Behind the slotted rear wall of a solvent bench lies an exhaust plenum, and this part closes its back. Heights are from the floor.

- It fits between two side plates 1,393 mm apart, under a roof whose underside is at 1,547.5 mm.
- A square frame rail runs across at the bottom, its top at 403 mm and its rear face in line with the wall's inner face.
- A removable service panel covers everything below 393 mm and must come off freely.
- The spill basin's rear lip is welded to the wall up to 574 mm.
- A 25 x 25 x 3 mm angle is welded across it, from 1,015 to 1,040 mm.

The fan can pull 240 Pa of suction in the plenum. The inside sees dilute acetone, isopropanol and NMP vapour, and the edges must be gas tight. Forty are needed yearly.

Suction sets the thickness. The angle splits the free height into 441 and 507 mm. Taking a strip of 1.5 mm sheet across the larger one, 240 Pa gives 0.75 × 0.00024 × (507 / 1.5)² = 21 MPa and a bow of about 4 mm, which does no harm in a plenum. So 1.5 mm is enough, and no folds are needed for stiffness.

The part is a plain laser-cut rectangle, 1,393 × 1,152.5 mm. It fills the space between the sides and up to the roof, so all those edges can be seam welded from outside. Its lower edge is at 395 mm: that laps 8 mm over the rail's height for the bottom weld, and leaves 2 mm above the service panel so the panel lifts away without rubbing.

304 resists the dilute vapour. The wall is passivated once its welds are dressed.

CAD program (CadQuery, mm):

```python
"""Back wall. Here z = 0 is its top edge, 1547.5 above the floor."""

import cadquery as cq

WIDTH = 1397
HEIGHT = 1549
SHEET = 1.5
PLATE = 2
INNER = WIDTH - 2 * PLATE
ROOF_Z = HEIGHT - SHEET
TUBE = 38
FOOT_PLATE, FOOT_Z = (60, TUBE, 16), 20
RAIL_ZS = (FOOT_Z + FOOT_PLATE[2] + TUBE / 2, 384)
SERVICE_TOP = RAIL_ZS[1] + 9

result = cq.Workplane("XY").rect(INNER, SHEET).extrude(-(ROOF_Z - SERVICE_TOP - 2))
```
